Clerks watch seals being pressed in a desktop stamping machine, and this part must let them see while it stops a finger pushed with 10 N; the seal heads begin 34 mm behind it, and the free-running star wheels that press on the outgoing paper, which reach up to z 174, turn 4 mm behind its foot. Measured from the bay's middle, the front face and the desk, it stands against a cross beam whose front face is at y 218, from z 173 to 181, with screw holes at x ±100, z 176, and between side plates with inner faces at x ±140 and 2 mm thick, which have slots 3.4 mm wide, open upward from z 224, at y 214.8 to 218.2. Below lies a paper guide with its top at z 160.6 and upright tabs 0.8 mm thick against both side plates; above is a locked lid with its underside at z 270, and hood arms pass at x ±143, with inward flanges under the lid down to z 268. The yearly need is 400.

It has to be clear and must not shatter, which points to polycarbonate. A flat outline routed from 3 mm sheet, still in its film, needs no tool.

Taken as a strip 100 mm high across 280 mm, it bends about 9 mm under 10 N, well short of the 34 mm to the seal heads. Its foot reaches only 11 mm below the beam's front face, which backs it, so there it gives a few tenths of a millimetre at most, well short of the 4 mm to the star wheels.

Below the slots it is 277 mm wide, which leaves 0.7 mm beside each guide tab. From z 230 up it widens to 284 mm, so that two ears fill the slots and end flush with the side plates, 1 mm clear of the hood arms. The shoulder between is sloped and rounded, as a sharp inner corner would start a crack. The lower edge is at z 162, only 1.4 mm over the guide. The top is at 267.5, so the shut lid keeps the ears in their slots. Two 3.4 mm holes take the beam's screws.

The part in CadQuery (millimetres):

```python
"""Guard pane. Shuts the seals off from the front. Its ears stand in slots of the side plates, and the locked lid keeps it there."""

import math
import cadquery as cq

PLATE = 2
CLEAR = 3.4
SIDES = (-1, 1)
BAY = 140  # from the middle to each side plate
WALL = BAY + PLATE  # the side plates' outer faces
PANE_T = 3
PANE_Z = (162, 267.5)
PANE_SLOT_Z = 224
PANE_SCREW = (100, 18)
BELT_PITCH = 2
SMALL = 20
EXIT_BELT = 120


def pitch_radius(teeth):
    return teeth * BELT_PITCH / (2 * math.pi)


def belt_span(belt, first, second):
    """The distance between two pulleys that a belt of so many teeth sets."""
    free = (belt - (first + second) / 2) * BELT_PITCH
    return (free + math.sqrt(free**2 - 8 * (pitch_radius(second) - pitch_radius(first)) ** 2)) / 4


PATH_Z = 158
REG_Y = 330
EXIT_Y = REG_Y - belt_span(EXIT_BELT, SMALL, SMALL)
BEAM_W = 24

PANE_Y, PANE_SCREWS = EXIT_Y - BEAM_W / 2, [(side * PANE_SCREW[0], PATH_Z + PANE_SCREW[1]) for side in SIDES]  # its rear face lies on the cross beam

(low, high), half = PANE_Z, BAY - 1.5
edge = [(half, low, 3), (half, PANE_SLOT_Z - 2, 10), (WALL, PANE_SLOT_Z + 6, 3), (WALL, high, 2)]

pane = (
    cq.Workplane("XZ", origin=(0, PANE_Y, 0))
    .polyline([(x, z) for x, z, _ in edge] + [(-x, z) for x, z, _ in edge[::-1]])
    .close()
    .pushPoints(PANE_SCREWS)
    .circle(CLEAR / 2)
    .extrude(PANE_T)
)
for x, z, radius in edge:
    pane = (
        pane.edges("|Y")
        .filter(lambda e: abs(abs(e.Center().x) - x) < 0.01 and abs(e.Center().z - z) < 0.01)
        .fillet(radius)
    )

result = pane
```
